The right wing of a foam survey drone receives its carbon tubes from below. This part closes the wing under them and beds them. The wing's recess will be made to suit it.

Datum: x aft from the nose, y right from the centreline, z up.

- Tube sleeves at z 82: 11.2 mm diameter at x 330, y 200 to 330; 13.2 mm at x 440, y 200 to 500.
- An 8 mm spar starts at x 457, y 400, z 84, and runs outward, swept 20° aft and rising 0.4°.
- Two 5 mm plates tie spar and sleeve at y 412 and 470, from z 73.5 up, reaching x 473 and 494.
- A lock tab 44 x 36 x 3 mm has its underside at z 79, centred on x 385, y 202 to 238.
- A connector sits at x 470, z 78: flange 30.8 x 12.5 mm at the root.
- The root rib ends at y 202.
- The wing's lower skin, near z 60 at the root and z 71 at y 500, must continue flush.
- In a 4 g pull-up the main sleeve presses down with 60 N.
- 1,000 a year, in grass and dust.

Since it continues a foam wing, the panel is moulded in the same EPO bead foam of 40 g/L. It bends with the wing and takes the same glue. At 1,000 a year a foam tool pays.

Its upper face lies at z 82, the middle of both sleeves. Each sleeve therefore drops into the wing from below, and the panel closes round its lower half. The load is low: 60 / (13.2 x 300) = 0.015 MPa on average.

The outline follows what it covers. It is 178 mm wide at the root, for both sleeves, lock and connector. Beyond the short front sleeve it narrows and runs aft with the spar, ending at y 512. Its sides have 2° of draft, so it enters the recess freely and closes the glue gap as it seats.

Seats for tab, plates, spar and connector are sunk from above with 0.1 to 0.5 mm of room. Under the main sleeve's outer end about 4 mm of foam remains, and under the outer plate about 3 mm.

The model, in CadQuery:

```python
"""Right wing panel."""

import math
import cadquery as cq

CHORD_PARTS = (0.03, 0.1, 0.25, 0.45, 0.65, 0.85, 1)
ROOT_Y, TIP_Y = 200, 990
WING_LINES = {
    ROOT_Y: (82, (94.5, 104, 108, 100.5, 88.5, 82, 85), (73, 66.5, 61, 59.5, 62, 69.5, 79)),
    500: (83.5, (92.5, 99, 103, 99.5, 93, 87.5, 85.5), (77, 73, 71, 70.5, 72.5, 76.5, 80)),
    745: (85, (92, 97.5, 101, 99, 94, 90.5, 89), (79.5, 77, 75.5, 76, 78, 81, 84)),
    TIP_Y: (86, (92, 96.5, 99, 98, 95, 93, 92.5), (82, 80, 79, 80, 82, 85.5, 88))}
ROOT_FRONT = 229
WING_REAR = {ROOT_Y: 647, 290: 648, 390: 659, 500: 681, 715: 735, TIP_Y: 804}
SWEEP = 26.3
THRUST_Z = 82
DRAFT = 2
RIB_T = 2
BODY_Y, WING_Y = ROOT_Y - RIB_T, ROOT_Y + RIB_T
JOINERS = ((330, 10, 330), (440, 12, 500))  # x, tube diameter, reach of the sleeves, which are bonded with the joiners in them
SLEEVE_PLAY = 0.2
SLEEVE_WALL = 0.5
BOND = 0.2
SPAR_D, SPAR_START, SPAR_SWEEP, SPAR_RISE, SPAR_L = 8, (457, 400, 84), 20, 0.4, 590
LINK_YS, LINK_Z, LINK_T, PLY = (412, 470), (73.5, 93), 5, 3
PANEL_PLAN = ((316, 190), (494, 190), (494, 345), (538, 512), (414, 512), (414, 380), (368, 338), (316, 338))  # the thick cover that beds the sleeves
LOCK_X = 385
LOCK_W = 44
LOCK_L = 36
LEAD_X = 470
LEAD_Z = 78
SUB_FLANGE = (30.8, 12.5, 0.8)
SUB_BACK = (19.3, 10.7, 4.5)
SUB_GAP = 6.4
SIDES = (-1, 1)
FAR = 300  # a length that reaches out of any piece


def tan(degrees):
    return math.tan(math.radians(degrees))


def steps(first, last, count):
    return [first + (last - first) * k / (count - 1) for k in range(count)]


def batten(table):
    """The fair curve that a springy batten takes through a table's points."""
    xs, ys = zip(*sorted(table.items()))
    h = [b - a for a, b in zip(xs, xs[1:])]
    carry, bend = [0.0] * len(xs), [0.0] * len(xs)
    for i in range(1, len(h)):
        pivot = 2 * (h[i - 1] + h[i]) - h[i - 1] * carry[i - 1]
        carry[i] = h[i] / pivot
        bend[i] = (6 * ((ys[i + 1] - ys[i]) / h[i] - (ys[i] - ys[i - 1]) / h[i - 1]) - h[i - 1] * bend[i - 1]) / pivot
    for i in range(len(h) - 1, 0, -1):
        bend[i] -= carry[i] * bend[i + 1]

    def curve(x):
        i = sum(knot <= x for knot in xs[1:-1])
        t = (x - xs[i]) / h[i]
        return (1 - t) * ys[i] + t * ys[i + 1] - h[i] ** 2 / 6 * t * (1 - t) * ((2 - t) * bend[i] + (1 + t) * bend[i + 1])
    return curve


def girth(row):
    """A row by its place u round the section: -1 is the trailing edge below, 0 the leading edge, 1 the trailing edge above; u squared is the part of the chord."""
    nose, upper, lower = row
    return {0: nose} | {side * math.sqrt(part): z for side, skin in zip(SIDES, (lower, upper)) for part, z in zip(CHORD_PARTS, skin)}


wing_stringers = {u: batten({y: girth(row)[u] for y, row in WING_LINES.items()}) for u in girth(WING_LINES[ROOT_Y])}
trailing = batten(WING_REAR)


def leading(y):
    return ROOT_FRONT + (y - ROOT_Y) * tan(SWEEP)


def chord_x(y, part):
    return leading(y) + (trailing(y) - leading(y)) * part


def spar_x(y):
    return SPAR_START[0] + (y - SPAR_START[1]) * tan(SPAR_SWEEP)


def wing_section(y, top, count=21):
    """The section at y between the lower skin and a level top."""
    aerofoil = batten({u: line(y) for u, line in wing_stringers.items()})
    skin = [(chord_x(y, u * u), aerofoil(-u)) for u in steps(math.sqrt(0.78), math.sqrt(0.02), count)]
    return (
        cq.Workplane("XZ", origin=(0, y, 0))
        .moveTo(skin[-1][0], top)
        .lineTo(skin[0][0], top)
        .lineTo(*skin[0])
        .spline(skin, parameters=steps(0, 1, count))
        .close()
        .val()
    )


def block(xs, ys, zs):
    size = [abs(b - a) for a, b in (xs, ys, zs)]
    return cq.Workplane("XY").box(*size, centered=False).translate((min(xs), min(ys), min(zs)))


def about(middle, length):
    return middle - length / 2, middle + length / 2


def sleeve_d(joiner_d):
    return joiner_d + SLEEVE_PLAY + 2 * SLEEVE_WALL


def link_span(y):
    """Front and rear end of the plywood link that ties the spar to the main sleeve at y."""
    return JOINERS[1][0] - 14, round(spar_x(y)) + 12


rise, sweep = math.radians(SPAR_RISE), math.radians(SPAR_SWEEP)
SPAR_WAY = cq.Vector(math.sin(sweep) * math.cos(rise), math.cos(sweep) * math.cos(rise), math.sin(rise))


def panel_room():
    """The rebate for the panel under the wing, up to the middle of the sleeves."""
    plan = cq.Sketch().polygon([*PANEL_PLAN, PANEL_PLAN[0]]).vertices().fillet(5)
    return cq.Workplane("XY", origin=(0, 0, THRUST_Z)).placeSketch(plan).extrude(44 - THRUST_Z, taper=-DRAFT)


def panel_top():
    """The panel's edges and upper face, with its share of the seats."""
    part = panel_room().cut(block((FAR, 2 * FAR), (0, WING_Y), (0, FAR)))

    # sleeves
    for x, d, reach in JOINERS:
        part = part.cut(
            cq.Workplane("XZ", origin=(x, ROOT_Y - 6, THRUST_Z))
            .circle((sleeve_d(d) + BOND) / 2)
            .extrude(-(reach - ROOT_Y + 6.1))
        )

    # spar links
    for y in LINK_YS:
        front, rear = link_span(y)
        part = part.cut(block((front - BOND, rear + BOND), about(y, LINK_T + BOND), (LINK_Z[0] - BOND, LINK_Z[1])))

    # root plug
    part = part.cut(block(about(LEAD_X, SUB_FLANGE[0] + 1), (ROOT_Y - 6, BODY_Y + SUB_GAP + SUB_FLANGE[2] + BOND), about(LEAD_Z, SUB_FLANGE[1] + 1)))
    part = part.cut(block(about(LEAD_X, SUB_BACK[0] + 1), (ROOT_Y - 6, WING_Y + 40), about(LEAD_Z, SUB_BACK[1] + 2 * BOND)))

    # spar
    part = part.cut(
        cq.Workplane(cq.Plane(origin=cq.Vector(*SPAR_START) - SPAR_WAY, normal=SPAR_WAY))
        .circle((SPAR_D + BOND) / 2)
        .extrude(SPAR_L)
    )

    # lock
    return part.cut(block(about(LOCK_X, LOCK_W + 2 * BOND), (ROOT_Y, WING_Y + LOCK_L + BOND), (THRUST_Z - PLY - BOND, FAR)))


def make_right_wing_panel():
    wing = cq.Solid.makeLoft([wing_section(y, 100) for y in steps(ROOT_Y + 1, PANEL_PLAN[3][1] + 14, 9)])
    return panel_top().intersect(cq.Workplane(obj=wing))


result = make_right_wing_panel()
```
